We need a sliding liner for the tracks of a gantry robot that do not steer the carriage: 16 per robot, 4,800 a year.

It runs dry on a round anodised aluminium track of 10 mm. The track stands on a neck, so the lower inner quarter of the circle must stay open. The liner sits in an aluminium block bored 12.8 mm and 29 mm long, which holds two end to end. Each has a 3 mm hole in the top of the bore, 7.25 mm from the block's middle, to keep it from sliding out. It is fitted by hand from the block's end.

Another track sets the sideways position. This liner must let its own track wander 0.2 mm to either side, yet carry it vertically without extra play. Take 40 N down at 0.5 m/s, or a light load at 1.5 m/s, in packaging and wood dust.

Acetal slides dry on anodised aluminium, and at 4,800 a year a moulded liner needs no further work.

The outside is 12.8 mm, to match the block. The bore is an oval, 10.2 mm high and 10.6 mm wide. The track has 0.1 mm above and below, and 0.2 mm more than that to each side. The wall is 1.3 mm at the top and 1.1 mm at the sides.

The liner is 14.4 mm long, so two fill the block with a little to spare. At that length it can leave the mould without draft, and a straight bore bears over its whole length. 40 N on 10 × 14.4 mm is only 0.28 MPa, but at 0.5 m/s that makes 0.14 MPa·m/s. Plain acetal stands about 0.1 in continuous dry running, so the liner must be moulded in acetal filled with PTFE, of a grade rated for at least 0.2 MPa·m/s dry.

The open quarter clears the neck and lets the liner squeeze as it goes in. A tapered lug on top, 2.8 mm across and 0.6 mm high, then snaps into the block's hole. Four shallow grooves, 1.2 mm wide, run along the bore to take up dust.

The part in CadQuery (millimetres):

```python
"""Floating liner: z along the track, y up, x outward; the origin is the liner's own middle, on the bore's axis."""

import cadquery as cq

LINER_D, LINER_BORE, LINER_FLOAT = 12.8, 10.2, 0.2                                      # a wall thick enough to fill
LINER_L = 14.4
LINER_GROOVE_W, LINER_GROOVE_R, LINER_GROOVES = 1.2, 5.4, (-45, 22.5, 67.5, 135)
LUG_D = 2.8
LUG_H = 0.6
side_play = LINER_FLOAT

liner = (
    cq.Workplane("XY")
    .circle(LINER_D / 2)
    .slot2D(2 * side_play + LINER_BORE, LINER_BORE)
    .extrude(LINER_L / 2, both=True)
)
liner = liner.cut(
    cq.Workplane("XY")
    .box(LINER_D, LINER_D, LINER_L, centered=(False, False, True))
    .translate((-LINER_D, -LINER_D, 0))
)

groove = cq.Workplane("XY").box(LINER_GROOVE_R, LINER_GROOVE_W, LINER_L, centered=(False, True, True))
for a in LINER_GROOVES:                                                             # dirt grooves
    liner = liner.cut(groove.rotate((0, 0, 0), (0, 0, 1), a))

lug = cq.Solid.makeCone(
    LUG_D / 2, LUG_D / 2 - 0.5, LUG_H + 0.2,
    pnt=cq.Vector(0, LINER_D / 2 - 0.2, 0), dir=cq.Vector(0, 1, 0),
)

result = liner.union(cq.Workplane(obj=lug))
```
